- The base on which a high-voltage bushing is bolted to a cabinet's flat roof, outdoors. Datum: the bushing's axis at the roof's upper side.
- The bushing's flange is 130 mm across and 13 mm thick. It has four 9 mm holes on a 100 mm circle, at 45 degrees to the cabinet's sides, for M8 x 25 bolts with 2 mm washers.
- A rubber ring in the flange's underside seals on this part, between 68 and 82 mm diameter.
- The bushing's body, 48 mm across, continues down through the roof.
- The roof is 2 mm sheet. Under it two upright webs run from left to right, 84 mm in front and behind.
- A line may pull the bushing sideways with 500 N, about 270 mm above its flange's underside.
- Rain may stand on the roof. It must not get in, and paint may not be relied on.
- 200 a year.

A 2 mm roof can neither hold a thread nor stay flat under a seal while the line pulls with 500 N x 0.27 m = 135 N m. So a thick ring goes between: 304 plate, 180 mm across and 12 mm thick. It is cut out by laser, drilled and tapped in a jig, and welded to the roof.

The diameter comes from the webs below. At 90 mm radius the ring passes over both of them, with about 65 mm of each web under it, and so hands the pull to them rather than to the bare sheet.

The thickness comes from the bolts. They reach 25 - 13 - 2 = 10 mm into the ring and end 2 mm above the roof, so the roof needs no bolt holes that could leak. The hardest pulled bolt takes about 0.7 kN, little for 10 mm of M8 thread. The ring also lifts the seal 12 mm above the roof, where rain may stand.

The tapped holes do run right through the ring, and they lie outside the rubber ring. Rain that creeps down their threads reaches the joint between ring and roof, and could run on into the bore. So the weld must be unbroken round the bore, where ring and roof end flush, as well as round the rim.

The 56 mm bore clears the bushing by 4 mm all round and leaves a 6 mm land inside the rubber ring.

CAD program (build123d, mm):

```python
"""Bushing seat. Spreads the line's pull to the two webs under the roof."""

from build123d import *

SEAT_D = 180
SEAT_T = 12
SEAT_HOLE = 56
FLANGE_PCD = 100
FLANGE_BOLTS = PolarLocations(FLANGE_PCD / 2, 4, 45).locations


def ring(bore, d, length):
    with BuildPart() as body:
        with BuildSketch():
            Circle(d / 2)
            Circle(bore / 2, mode=Mode.SUBTRACT)
        extrude(amount=length)
    return body.part


with BuildPart() as seat:
    add(ring(SEAT_HOLE, SEAT_D, SEAT_T))
    with Locations(*FLANGE_BOLTS):
        Hole(8 / 2)  # M8

result = seat.part
```
